A pinion is wanted for the middle of a servo's gear train. It turns freely on a fixed, hardened 1.5 h6 pin at up to about 890 rpm, greased, and reverses often.

1. It is driven by a brass wheel fixed on it, whose web lies from z 0.05 to 1.85. The wheel's hole will be cut to suit the pinion.
2. It drives a steel wheel of 34 teeth, module 0.4, 20°, shift -0.4, at 9.0 mm centres, lying from z 2.45 to 4.55. Ratio 34:11.
3. Torque at stall is 0.07 N·m.
4. Fixed thrust faces stand at z 0 and z 5.15; leave 0.15 mm of end play.
5. The pin enters from the z 0 end at assembly.
6. Free play matters: the servo's total is under 1°.

Heights are in mm from the lower thrust face. The yearly need is 50,000.

Eleven teeth at module 0.4 follow from the ratio and the centres. Plain 11-tooth gears are undercut below a shift of about 0.35, so this one has +0.4, which also matches the wheel.

The tooth force is 0.07 N·m / 2.2 mm = 32 N, about 110 MPa at the root on the wheel's 2.1 mm face. Each tooth works more often than the wheel's, and the bore rubs on a hard pin, so I use 16MnCr5, turned, hobbed and case-hardened.

The teeth run the full 5 mm. Over the lower 1.8 mm they are turned down to 4.9 mm. The brass wheel presses over these stubs and stops at the shoulder, so torque passes through teeth and not by friction.

The bore is 1.515 mm, which keeps the play on the pin small. Its lower end is countersunk 0.3 mm to find the pin.

The part in build123d (millimetres):

```python
"""Second pinion. Here z = 0 is its lower end, which lies at 0.05 in the brief's heights."""

import math
from collections import namedtuple
from build123d import *

MOUTH = 0.3  # the countersink where the pin enters
PRESSURE_ANGLE, BACKLASH = 20, 0.02  # each tooth is this much thin
Gear = namedtuple("Gear", "module teeth shift width z backlash", defaults=[BACKLASH])  # z: the height of its underside above the servo's base, not used here
SECOND_PINION = Gear(0.4, 11, 0.4, 5, 29.8)
SECOND_STUB_D = 4.9
LEAD_IN = 0.15
CUP_ROOF = 1.8
GEAR_BORE = 1.515


def polar(r, degrees):
    return r * math.cos(math.radians(degrees)), r * math.sin(math.radians(degrees))


def tip_d(gear):
    return gear.module * (gear.teeth + 2 + 2 * gear.shift)


def root_d(gear):
    return gear.module * (gear.teeth - 2.5 + 2 * gear.shift)


def half_tooth(gear, r):
    """Half the angle that a tooth takes at radius r, in degrees."""
    a = math.radians(PRESSURE_ANGLE)
    pitch_r = gear.module * gear.teeth / 2
    thick = gear.module * (math.pi / 2 + 2 * gear.shift * math.tan(a)) - gear.backlash
    b = math.acos(min(1, pitch_r * math.cos(a) / r))
    return math.degrees(thick / (2 * pitch_r) + math.tan(a) - a - math.tan(b) + b)


def toothed(gear):
    """A gear's outline, with a tooth on +X."""
    low, high, step = root_d(gear) / 2, tip_d(gear) / 2, 360 / gear.teeth
    flank = [(r, half_tooth(gear, r)) for r in (low, (low + high) / 2, high)]
    rising, falling = [polar(r, -half) for r, half in flank], [polar(r, half) for r, half in reversed(flank)]
    with BuildLine() as tooth:
        ThreePointArc(*rising)
        ThreePointArc(rising[-1], (high, 0), falling[0])
        ThreePointArc(*falling)
        ThreePointArc(falling[-1], polar(low, step / 2), polar(low, step - flank[0][1]))
    with BuildSketch() as outline:
        add(Face(Wire([edge.rotate(Axis.Z, k * step) for k in range(gear.teeth) for edge in tooth.edges()])))
    return outline.sketch


def lead_in(d, z, side, size=LEAD_IN):
    """The section that a chamfer takes off diameter d, at the upper (side 1) or lower (-1) end z."""
    with BuildSketch(Plane.XZ) as section:
        Polygon(*[(d / 2 - size, z), (d / 2 + 0.1, z - side * (size + 0.1)), (d / 2 + 0.1, z)][::side], align=None)
    return section.sketch


def pin_bore(d, length, mouths):
    """The section of a bore from z = 0 to length, countersunk at the heights in mouths."""
    low, high = (MOUTH * (z in mouths) for z in (0, length))
    corners = [(0, 0), (d / 2 + low, 0), (d / 2, low), (d / 2, length - high), (d / 2 + high, length), (0, length)]
    with BuildSketch(Plane.XZ) as section:
        Polygon(*dict.fromkeys(corners), align=None)
    return section.sketch


gear = SECOND_PINION
stub_d = SECOND_STUB_D
stub_l = CUP_ROOF
mouth_z = 0

with BuildPart() as part:
    extrude(toothed(gear), gear.width)
    with BuildSketch():
        Circle(tip_d(gear))
        Circle(stub_d / 2, mode=Mode.SUBTRACT)
    extrude(amount=stub_l, mode=Mode.SUBTRACT)
    revolve(lead_in(stub_d, 0, -1), Axis.Z, mode=Mode.SUBTRACT)
    revolve(lead_in(tip_d(gear), gear.width, 1), Axis.Z, mode=Mode.SUBTRACT)
    revolve(pin_bore(GEAR_BORE, gear.width, [mouth_z]), Axis.Z, mode=Mode.SUBTRACT)

result = part.part
```
